A coreless motor needs 30,000 hubs a year to join its winding cup to the shaft and to hold seven copper commutator bars, insulated from each other and from the shaft, at 8,900 rpm, 9.4 mNm and up to 125 °C. Take the cup's rear rim as datum: the cup has a 9.4 mm bore, runs forward and is slid on from behind, the fixed magnet begins 3.5 mm in front, and the 1.994 mm shaft has a 2.2 mm knurl from 0.5 mm behind to 2 mm in front. The 0.3 mm bars have tails lying in the datum plane out to 4.3 mm radius, where wires are welded and potted, a running face of 4.2 mm diameter back to 5.1 mm, 0.3 mm apart, and narrow ends back to 6.3 mm whose outer faces lie at 1.7 mm radius; brushes ride from 1.8 to 4.8 mm behind, and the rear bearing starts at 9.2 mm.

Heat and insulation point to PPS with 40% glass, moulded over shaft and bars in one shot, so the bars need no fitting.

A 1.5 mm plate of 9.24 mm diameter enters the cup and leaves 0.08 mm a side for adhesive. A lead-in eases its rear edge. Behind it a ring of 5.8 mm, 0.8 mm thick, covers the bars' roots and keeps the potting off the track.

The drum is 4.2 mm across. Between the bars its plastic stops 0.15 mm below the running face, half the bar's thickness, so brushes ride on copper only. Its nose runs 0.9 mm past the bars and puts 0.4 mm of plastic over their narrow ends, so neither end can lift.

The pin gate's stub stands on the plate's front face, away from the bonded rim. It is no higher than the 0.5 mm boss at the shaft, so 1.5 mm remains to the magnet.

CAD program (FreeCAD, mm):

```python
"""Rotor hub. Plate, ring over the bars' roots, and the slotted drum whose nose covers their tangs. bare: without the inserts' rooms."""

import math
import FreeCAD as App
import Part
from FreeCAD import Vector

BODY_L = 36
FRONT_WALL = 5
LEAD_IN = 0.3
BEARING_BORE = 2
MAGNET_D = 9
MAGNET_L = 13
PEDESTAL_L = 4
SHAFT_D = BEARING_BORE - 0.006  # 2 -0.004/-0.009, slides in the inner rings
SHAFT_FRONT = 8
SHAFT_REAR = 3
SHAFT_CHAMFER = 0.2
KNURL_D = 2.2
KNURL_L = 2.5
AIR_GAP = 0.2
CUP_BORE = MAGNET_D + 2 * AIR_GAP
SECTIONS = 7
SECTION_ANGLE = 360 / SECTIONS
TRACK_D = 4.2
SLOT_W = 0.3
SLOT_DEPTH = 0.15  # the hub's plastic stands between the bars up to here
BAR_T = 0.3
BAR_L = 5.1  # from the plate to the crank
BAR_ANGLE = SECTION_ANGLE - math.degrees(SLOT_W / (TRACK_D / 2))
BAR_W = 1.6  # of the blade, round the track
TANG_DROP = 0.4  # the free end is cranked down into the hub's nose, whose plastic closes over it
TANG_CRANK = 0.6
TANG_L = 0.6
TANG_W = 0.6
TAIL_W = 1
TAIL_R = 4.3
PLATE_D = CUP_BORE - 0.16  # bond line
PLATE_T = 1.5
PLATE_LEAD_IN = 0.2
HUB_BOSS_D = 4
HUB_BOSS_H = 0.5
HUB_GATE_D = 0.9  # stub of the pin gate, on the plate's free face between two tails, no higher than the boss
HUB_GATE_X = -(PLATE_D + HUB_BOSS_D) / 4
HUB_RING_D = 5.8
HUB_RING_H = 0.8
HUB_NOSE_L = 0.9  # beyond the tangs
BAR_END = BAR_L + TANG_CRANK + TANG_L
END_GAP = 1.5  # hub to magnet
ROOT_R = 0.3  # of moulded corners
MAGNET_Z = -FRONT_WALL - PEDESTAL_L - MAGNET_L  # rear face
ROTOR_Z = MAGNET_Z - END_GAP - HUB_BOSS_H - PLATE_T  # rear face of the plate, rear rim of the cup
KNURL_Z = ROTOR_Z + (PLATE_T - KNURL_L) / 2
SHAFT_END_Z = -BODY_L - SHAFT_REAR
ORIGIN = Vector(0, 0, 0)
Z_AXIS = Vector(0, 0, 1)


def edges_at(shape, z):
    """Edges whose centre lies at that height."""
    return [e for e in shape.Edges if abs(e.CenterOfMass.z - z) < 1e-5]


def polygon_face(points):
    return Part.Face(Part.makePolygon(points + points[:1]))


def make_shaft():
    shaft = Part.makeCylinder(SHAFT_D / 2, SHAFT_FRONT - SHAFT_END_Z, Vector(0, 0, SHAFT_END_Z))
    shaft = shaft.makeChamfer(SHAFT_CHAMFER, edges_at(shaft, SHAFT_END_Z) + edges_at(shaft, SHAFT_FRONT))
    # straight knurl, by which the hub drives the shaft
    knurl = Part.makeCylinder(KNURL_D / 2, KNURL_L, Vector(0, 0, KNURL_Z))
    return shaft.fuse(knurl).removeSplitter()


def sector(inner, outer, start, angle):
    arcs = [Part.makeCircle(radius, ORIGIN, Z_AXIS, start, start + angle) for radius in (inner, outer)]
    sides = [Part.makeLine(arcs[0].Vertexes[end].Point, arcs[1].Vertexes[end].Point) for end in (0, 1)]
    return Part.Face(Part.Wire([arcs[0], sides[1], arcs[1], sides[0]]))


def bar_face(depth, end, reach):
    """Tang, crank, blade and tail in a plane through the axis, at that depth under the running face."""
    blade, shift = TRACK_D / 2 - depth, depth * math.tan(math.atan2(TANG_DROP, TANG_CRANK) / 2)
    points = [(blade - TANG_DROP, -end), (blade - TANG_DROP, shift - BAR_L - TANG_CRANK), (blade, shift - BAR_L), (blade, -BAR_T)]
    points = [Vector(x, 0, z) for x, z in points]
    bend = (BAR_T + depth) * math.sqrt(0.5)
    middle = Vector(TRACK_D / 2 + BAR_T - bend, 0, -BAR_T + bend)
    tail = Vector(TRACK_D / 2 + BAR_T, 0, depth)
    edges = [Part.makeLine(a, b) for a, b in zip(points, points[1:])]
    edges.append(Part.Arc(points[-1], middle, tail).toShape())
    edges.append(Part.makeLine(tail, Vector(reach, 0, depth)))
    return edges


def make_bar():
    """Origin on the axis, in the plate's rear face; the tail points along x. The hub holds both ends of the blade."""
    faces = [bar_face(depth, BAR_END, PLATE_D / 2) for depth in (0, BAR_T)]
    tang_end = Part.makeLine(faces[0][0].Vertexes[0].Point, faces[1][0].Vertexes[0].Point)
    tail_end = Part.makeLine(faces[0][-1].Vertexes[-1].Point, faces[1][-1].Vertexes[-1].Point)
    section = Part.Face(Part.Wire(faces[0] + [tail_end] + faces[1][::-1] + [tang_end]))
    bar = section.rotated(ORIGIN, Z_AXIS, -BAR_ANGLE / 2).revolve(ORIGIN, Z_AXIS, BAR_ANGLE)
    # narrowed to the tail in plan, and to the tang as seen along x
    side = [(0, BAR_W / 2), (TRACK_D / 2, BAR_W / 2), (HUB_RING_D / 2, TAIL_W / 2), (TAIL_R, TAIL_W / 2)]
    outline = [(x, -y) for x, y in side] + side[::-1]
    plan = polygon_face([Vector(x, y, -BAR_END) for x, y in outline])
    bar = bar.common(plan.extrude(Vector(0, 0, BAR_END + 1)))
    side = [(TANG_W / 2, -BAR_END), (TANG_W / 2, -BAR_L - TANG_CRANK), (BAR_W / 2, -BAR_L), (BAR_W / 2, 1)]
    outline = side + [(-y, z) for y, z in reversed(side)]
    front = polygon_face([Vector(0, y, z) for y, z in outline])
    bar = bar.common(front.extrude(Vector(PLATE_D, 0, 0)))
    return bar.removeSplitter()


bare = False

slot = SECTION_ANGLE - BAR_ANGLE
hub = Part.makeCylinder(PLATE_D / 2, PLATE_T)
hub = hub.makeChamfer(PLATE_LEAD_IN, edges_at(hub, 0))
hub = hub.fuse(Part.makeCylinder(HUB_BOSS_D / 2, PLATE_T + HUB_BOSS_H)).removeSplitter()
boss_root = min(edges_at(hub, PLATE_T), key=lambda e: e.Length)
hub = hub.makeFillet(ROOT_R, [boss_root])
hub = hub.fuse(Part.makeCylinder(HUB_GATE_D / 2, HUB_BOSS_H, Vector(HUB_GATE_X, 0, PLATE_T))).removeSplitter()
hub = hub.fuse(Part.makeCylinder(HUB_RING_D / 2, HUB_RING_H, Vector(0, 0, -HUB_RING_H))).removeSplitter()
drum_l = BAR_END + HUB_NOSE_L
drum = Part.makeCylinder(TRACK_D / 2, drum_l, Vector(0, 0, -drum_l))
drum = drum.makeChamfer(LEAD_IN, edges_at(drum, -drum_l))
hub = hub.fuse(drum).removeSplitter()
gap = sector(TRACK_D / 2 - SLOT_DEPTH, TRACK_D / 2 + SLOT_DEPTH, BAR_ANGLE / 2, slot)
gap = gap.translated(Vector(0, 0, -HUB_RING_H)).extrude(Vector(0, 0, -BAR_END))
hub = hub.cut([gap.rotated(ORIGIN, Z_AXIS, i * SECTION_ANGLE) for i in range(SECTIONS)]).removeSplitter()
if not bare:
    bar = make_bar()
    hub = hub.cut([bar.rotated(ORIGIN, Z_AXIS, i * SECTION_ANGLE) for i in range(SECTIONS)]).removeSplitter()
    hub = hub.cut(make_shaft().translated(Vector(0, 0, -ROTOR_Z))).removeSplitter()

result = hub
Part.show(result)
```
